This is the lowest piece of a robot arm: it joins the first joint to whatever the arm stands on. One per arm, 25 a year.

Datum is the centre of the underside. Below are four M8 threads on a 132 mm circle at 45°, 135° and so on, and two 8 mm dowels on the same circle at 0° and 180°, standing 8 mm proud. The screws must be reached from above with the arm in place.

Above, the joint's spigot is 99.94 mm across, from 83.5 to 96 mm up. It has twelve radial M4 threads at 90 mm height, every 30° from 15°, and a 3 mm key pin at 0°, centred 93 mm up and 1.8 mm proud. A rubber band 13 mm wide must fit over the screws, on a seat 112 mm across beside a 116 mm shoulder. The joint's housing turns from 96.7 mm up, and its face seal rubs on the foot's top end, 96 mm up and out to 109.2 mm across.

The arm's cable enters at 90°, 12 mm up, through an M12 x 1.5 gland, and turns up the middle. Peak moment is 303 N m, tilting or twisting, when a joint's brake slips in a sudden stop; the motors alone give 150 N m. Oil mist.

Nearly everything here is round, so I turn it from thick 6061-T6 tube, then mill and drill the rest; it is tumbled and anodised. A casting would need a pattern for 25 pieces a year.

The base is 151 mm across with a 22 mm rim. The body tapers to a 116 mm shoulder, and above that a lip 100 mm inside and 112 mm outside takes the spigot. Twelve countersunk holes let the radial screw heads lie under the band. A slot inside the lip receives the key pin; outside it, 1.2 mm of the lip's end stays whole for the face seal. Even with the holes, the lip sees less than 8 MPa at 303 N m.

Four scallops cut down through the taper give a straight way to the M8 heads, which sit 8.5 mm deep in the rim. Each leaves 6.5 mm of wall to the bore. The worst tilt is along a diagonal, where two screws 132 mm apart carry it, so 303 N m loads a screw with about 2.3 kN.

The 104 mm bore gives the cable room to turn upward from its threaded entry. On the round rim, the gland's 16 mm collar would leave gaps of 0.4 mm at its sides that let oil mist in. So the entry has a flat 18 mm across, milled 0.6 mm deep, on which the collar bears all round.

CAD program (CadQuery, mm):

```python
"""Foot."""

import math
import cadquery as cq

SHOULDER_H = 162.5
FOOT_R, FOOT_RIM, FOOT_BORE, FOOT_PCD, SCALLOP_R, SCALLOP_ANGLE = 75.5, 22, 52, 132, 8.5, 100
GLAND_Z = 12
LEAD_IN = 0.5
LIP_GAP = 0.5
KEY_DROP = 3.5
KEY_PLAY = 0.1

# The large connection: the spigot of one link in the lip of the next, a key pin that clocks it, and radial screws
SEAT_WIDTH, SEAT_OUTER, SEAT_LIP, SEAT_SPIGOT = 13, 58, 56, 50
SEAT_SCREW, SEAT_COUNT = 4, 12
KEY_D = 3
KEY_OUT = 0.6 * KEY_D
KEYWAY_Z = SEAT_WIDTH / 2 - KEY_DROP - KEY_D / 2 - 0.5
LARGE_OUT = 72.5  # to the middle of the flat ring on the output

CLEARANCE = {4: 4.5, 8: 9}
CAP_HEAD = {8: 13}  # ISO 4762
SUNK_HEAD = 2.24  # ISO 10642, times the thread
PIN_PLAY = 0.02  # a dowel is pressed into one piece and slips into the next

FOOT_RING = SHOULDER_H - LARGE_OUT
FOOT_PIN, FOOT_PIN_OUT = (8, 20), 8
FOOT_FLAT = (18, 0.6)  # width and depth of the milled flat under the gland's collar
FOOT_GLAND = (0, FOOT_R - FOOT_FLAT[1], GLAND_Z)


def foot_body():
    floor, end = FOOT_RING - SEAT_WIDTH / 2, FOOT_RING + SEAT_WIDTH / 2 - LIP_GAP
    return (
        cq.Workplane("XZ")
        .polyline([(FOOT_BORE, 0), (FOOT_R, 0), (FOOT_R, FOOT_RIM), (SEAT_OUTER, floor), (SEAT_LIP, floor), (SEAT_LIP, end),
                   (SEAT_SPIGOT, end), (SEAT_SPIGOT, floor), (SEAT_SPIGOT - 3, floor), (SEAT_SPIGOT - 3, floor - 5), (FOOT_BORE, floor - 12)])
        .close()
        .revolve(360, (0, 0), (0, 1))
        .edges().filter(lambda e: e.geomType() == "CIRCLE" and abs(e.Center().z - FOOT_RIM) < 0.01)
        .fillet(20)
        .faces("<Z").edges().chamfer(LEAD_IN)
        .faces(">Z").edges(cq.selectors.RadiusNthSelector(0)).chamfer(LEAD_IN)
    )


def scallop():
    half = math.radians(SCALLOP_ANGLE / 2)
    apex, reach = FOOT_PCD / 2 + 1 - SCALLOP_R / math.sin(half), 40
    x, y = apex + reach * math.cos(half), reach * math.sin(half)
    return (
        cq.Workplane("XY", origin=(0, 0, FOOT_RIM))
        .polyline([(apex, 0), (x, -y), (x, y)])
        .close()
        .extrude(FOOT_RING)
        .edges("|Z and <X")
        .fillet(SCALLOP_R)
    )


def lip_screw():
    """The countersunk hole of one radial screw, along X."""
    hole_r, sink_r = CLEARANCE[SEAT_SCREW] / 2, SUNK_HEAD * SEAT_SCREW / 2
    return (
        cq.Workplane("XZ", origin=(0, 0, FOOT_RING))
        .polyline([(SEAT_SPIGOT - 1, 0), (SEAT_SPIGOT - 1, hole_r), (SEAT_LIP - sink_r + hole_r, hole_r),
                   (SEAT_LIP, sink_r), (SEAT_LIP + 1, sink_r), (SEAT_LIP + 1, 0)])
        .close()
        .revolve(360, (0, 0), (1, 0))
    )


def make_foot():
    foot = foot_body()
    for k in range(4):
        foot = foot.cut(scallop().rotate((0, 0, 0), (0, 0, 1), 45 + 90 * k))

    keyway = (
        cq.Workplane("XY", origin=(0, 0, FOOT_RING + KEYWAY_Z))
        .center(SEAT_SPIGOT + KEY_OUT - 2, 0)
        .slot2D(4 + KEY_D + KEY_PLAY, KEY_D + KEY_PLAY)
        .extrude(SEAT_WIDTH)
    )
    foot = foot.cut(keyway)

    # the round rim alone would leave gaps beside the gland's collar
    gland = cq.Workplane("XZ", origin=FOOT_GLAND)
    foot = foot.cut(gland.circle(FOOT_FLAT[0] / 2).extrude(-(FOOT_FLAT[1] + 1)))

    foot = (
        foot.copyWorkplane(cq.Workplane("XY", origin=(0, 0, FOOT_RIM)))
        .polarArray(FOOT_PCD / 2, 45, 360, 4)
        .cboreHole(CLEARANCE[8], CAP_HEAD[8] + 1, 8.5, FOOT_RIM)
    )
    dowels = (
        cq.Workplane("XY")
        .pushPoints([(FOOT_PCD / 2, 0), (-FOOT_PCD / 2, 0)])
        .circle((FOOT_PIN[0] + PIN_PLAY) / 2)
        .extrude(FOOT_PIN_OUT + 2)
    )
    foot = foot.cut(dowels)
    gland_thread = cq.Workplane("XZ", origin=FOOT_GLAND).circle(12 / 2).extrude(FOOT_R - FOOT_BORE + 1)
    foot = foot.cut(gland_thread)
    for k in range(SEAT_COUNT):
        foot = foot.cut(lip_screw().rotate((0, 0, 0), (0, 0, 1), 360 * (k + 0.5) / SEAT_COUNT))
    return foot


result = make_foot()
```
